Inside each driven wheel of a delivery robot, a motor turns the wheel through three planet gears. The part wanted closes the motor's housing, holds the planets' pins still and guides the rotor. Datum: the axle's centre line and the housing's rim face, z outward.

- Housing: outside 129 mm, bore 115 mm, six M3 threads on a 61 mm radius.
- Rotor bearing: 28 mm outside, 7 mm wide, from z = −6 to +1. It must be stopped outward.
- The rotor's rim keeps below z = −7, and the windings, 90 to 109 mm across, below z = −4.5. The planets' bushes begin at z = 5.2.
- Three pins, 8.03 mm where they are held, on a 24 mm radius. Each takes 430 N sideways at peak torque. A second plate holds their far ends.
- That plate is screwed on with three M5 screws on the same radius, midway between the pins. It passes on 330 N from the wheel's outer bearing, at z = 29.5.
- 300 a year.

Motor and gears only run true if bearing, pins and housing share one centre. I make the part as a single disc of 6061, turned from a slice of bar. Its 115 mm pilot and the 28 mm bearing bore both open toward the motor, so they can be cut in one chucking.

The disc ends at z = 5, just clear of the planets' bushes. It is 5 mm thick over the housing's rim and 8 mm inside the pilot. A short boss, 36 mm across, extends the bearing's seat to its full 7 mm. Beyond the seat the bore narrows to 25 mm and stops the outer ring.

The pins press into reamed 8 mm holes with 0.03 mm of interference. Over 8 mm of depth, 430 N makes 430 / (8 × 8) = 7 MPa, which aluminium carries easily even with some tilting. The three M5 threads run through the same 8 mm. Six 3.4 mm holes take the housing's screws.

The model, in FreeCAD:

```python
"""Planet carrier. z points outward, as in the brief, but the housing's rim face lies at z = 72 here, not at 0."""

import math
import FreeCAD as App
import Part
from FreeCAD import Vector

CLEAR = {3: 3.4, 4: 4.5, 5: 5.5, 8: 8.5}
LEAD = 0.5
MOTOR_D = 115
SMALL_BEARING = (15, 28, 7)
RELIEF_D = 25
HOUSING_D = 129
HOUSING_END = 72
HOUSING_SCREW_R = 61
CARRIER_Z, CARRIER_PILOT, CARRIER_END = 66, 69, 77
MODULE = 1
SUN_TEETH = 24
PLANET_TEETH = 24
PLANET_R = MODULE * (SUN_TEETH + PLANET_TEETH) / 2
PIN_D = 8


def polar(r, angle):
    return r * math.cos(math.radians(angle)), r * math.sin(math.radians(angle))


PLANETS = [polar(PLANET_R, a) for a in (0, 120, 240)]
SPACERS = [polar(PLANET_R, a) for a in (60, 180, 300)]
HOUSING_SCREWS = [polar(HOUSING_SCREW_R, 60 * k) for k in range(6)]


def holes(points, d):
    """Round bars to cut with: right through."""
    return [Part.makeCylinder(d / 2, CARRIER_END - CARRIER_Z + 2, Vector(x, y, CARRIER_Z - 1)) for x, y in points]


def broken(*corners):
    """A turned outline in the XZ plane from (diameter, height); a third number chamfers that corner."""
    points, out = [Vector(c[0] / 2, 0, c[1]) for c in corners], []
    for k, (corner, at) in enumerate(zip(corners, points)):
        beside = (points[k - 1], points[(k + 1) % len(points)])
        out += [at + (p - at).normalize() * corner[2] for p in beside] if len(corner) > 2 else [at]
    return out


def half_section(outline):
    return Part.Face(Part.makePolygon(outline + [outline[0]]))


BORE, RACE, WIDE = SMALL_BEARING
CARRIER = broken((RACE, CARRIER_Z, LEAD), (RACE + 8, CARRIER_Z), (RACE + 8, CARRIER_PILOT), (MOTOR_D, CARRIER_PILOT, LEAD), (MOTOR_D, HOUSING_END), (HOUSING_D, HOUSING_END),
                 (HOUSING_D, CARRIER_END, LEAD), (RELIEF_D, CARRIER_END), (RELIEF_D, CARRIER_Z + WIDE), (RACE, CARRIER_Z + WIDE))

carrier = half_section(CARRIER).revolve(Vector(0, 0, 0), Vector(0, 0, 1), 360)
carrier = carrier.cut(holes(HOUSING_SCREWS, CLEAR[3]) + holes(PLANETS, PIN_D) + holes(SPACERS, 5))

result = carrier
Part.show(result)
```
